A push rod inside a toy robot swings each arm through this crank. The crank must also let the arm slip when a child forces it. Distances run outward along the shoulder axis from the toy's centre plane.

- Rod: ABS, 2.0 mm thick, lying from 8.3 to 10.3 mm, its eye bored 2.8 mm. It moves 2 mm each way and should swing the arm about 15 degrees each way. It is slid on from the centre, and blades of the body then keep it from sliding back. Nothing of the crank may come nearer the centre than 7 mm.
- Arm shaft: 4.0 mm across from 12.6 to 17.7 mm, then a chamfered flange up to 7.8 mm across.
- On the shaft sits an O-ring 4 × 2, which is to carry the torque and slip at about 50 N mm.
- Body: ribs from 14.5 to 15.5 mm will be bored to carry the crank; other ribs end at 11.9 mm and lie only behind the shoulder axis, while the rod's eye stays in front of it. The crank is trapped between them.
- Journal and pin greased, O-ring dry; 400,000 a year.

Rod stroke and swing give the arm length: 2 / sin 15° is 7.7 mm, and I take 8. The crank turns in plain ribs and its pin runs in the rod's eye, so acetal suits both.

On the axis it is a cup. Its bore of 7.2 mm leaves 1.6 mm for the 2 mm cord, a squeeze of 20%, which I expect to slip near 50 N mm if the ring is dry; that needs a test. Grease on the ring would let it slip far sooner, so it must be kept out of the cup. With a 1.1 mm wall the cup is 9.4 mm across and serves as the journal in the ribs. A 4.2 mm hole beyond it guides the shaft's end, and a chamfer at the mouth leads the ring in and clears the flange.

The web lies from 12.2 to 14.2 mm, 0.3 mm from the ribs on either side. The pin is 2.6 mm across and ends at 7.3 mm. Its 3.8 mm shoulder stops the rod at 10.6 mm. At slip the pin carries 50 / 8 = 6.3 N, and somewhat more where the rod pulls at a slant.

The mould parts at the web, so journal and bore have no seam.

CAD program (OpenSCAD, mm):

```openscad
// Shoulder crank. Pin, web, and a cup that runs in the body's ribs and grips the O-ring on the shoulder shaft.

$fn = 96;

GAP = 0.15; // half the play between the rod and the pin's shoulder
RUN = 0.2; // clearance on a diameter, and the float of what runs between two faces
RIB_DRAFT = 0.6;
SQUEEZE = 0.2; // share of its cord by which the O-ring is squeezed
CRANK = 8;
ROD_X = 8.3;
ROD_THICKNESS = 2;
CRANK_PIN_D = 2.6;
CRANK_PIN_X = 7.3;
CRANK_PIN_SHOULDER_D = 3.8;
CRANK_WEB = 4.6;
WEB_X = [12.2, 14.2];
SHOULDER_SHAFT_D = 4;
CLUTCH_CORD = 2;
CLUTCH_X = [15, 18];
CLUTCH_WALL = 1.1;
CLUTCH_BORE = SHOULDER_SHAFT_D + 2 * CLUTCH_CORD * (1 - SQUEEZE);
CLUTCH_D = CLUTCH_BORE + 2 * CLUTCH_WALL;
CHAMFER = 0.4;
eps = 0.01;

shoulder = ROD_X + ROD_THICKNESS + 2 * GAP;

module cup() {
    top_r = CLUTCH_D / 2 - (CLUTCH_X[1] - WEB_X[1]) * tan(RIB_DRAFT);
    rotate_extrude()
        polygon([
            [0, WEB_X[0]],
            [CLUTCH_D / 2, WEB_X[0]],
            [CLUTCH_D / 2, WEB_X[1]],
            [top_r, CLUTCH_X[1]],
            [0, CLUTCH_X[1]]
        ]);
}

module web() {
    translate([0, 0, WEB_X[0]])
        linear_extrude(WEB_X[1] - WEB_X[0])
            hull()
                for (x = [0, CRANK])
                    translate([x, 0])
                        circle(d = CRANK_WEB);
}

module pin() {
    translate([CRANK, 0, 0])
        rotate_extrude()
            polygon([
                [0, CRANK_PIN_X],
                [CRANK_PIN_D / 2 - CHAMFER, CRANK_PIN_X],
                [CRANK_PIN_D / 2, CRANK_PIN_X + CHAMFER],
                [CRANK_PIN_D / 2, shoulder],
                [CRANK_PIN_SHOULDER_D / 2, shoulder],
                [CRANK_PIN_SHOULDER_D / 2, WEB_X[0] + eps],
                [0, WEB_X[0] + eps]
            ]);
}

// Shaft hole, O-ring seat and the chamfer at its mouth
module bore() {
    shaft_r = (SHOULDER_SHAFT_D + RUN) / 2;
    rotate_extrude()
        polygon([
            [0, WEB_X[0] - eps],
            [shaft_r, WEB_X[0] - eps],
            [shaft_r, CLUTCH_X[0]],
            [CLUTCH_BORE / 2, CLUTCH_X[0]],
            [CLUTCH_BORE / 2, CLUTCH_X[1] - CHAMFER],
            [CLUTCH_BORE / 2 + CHAMFER + eps, CLUTCH_X[1] + eps],
            [0, CLUTCH_X[1] + eps]
        ]);
}

difference() {
    union() {
        cup();
        web();
        pin();
    }
    bore();
}
```
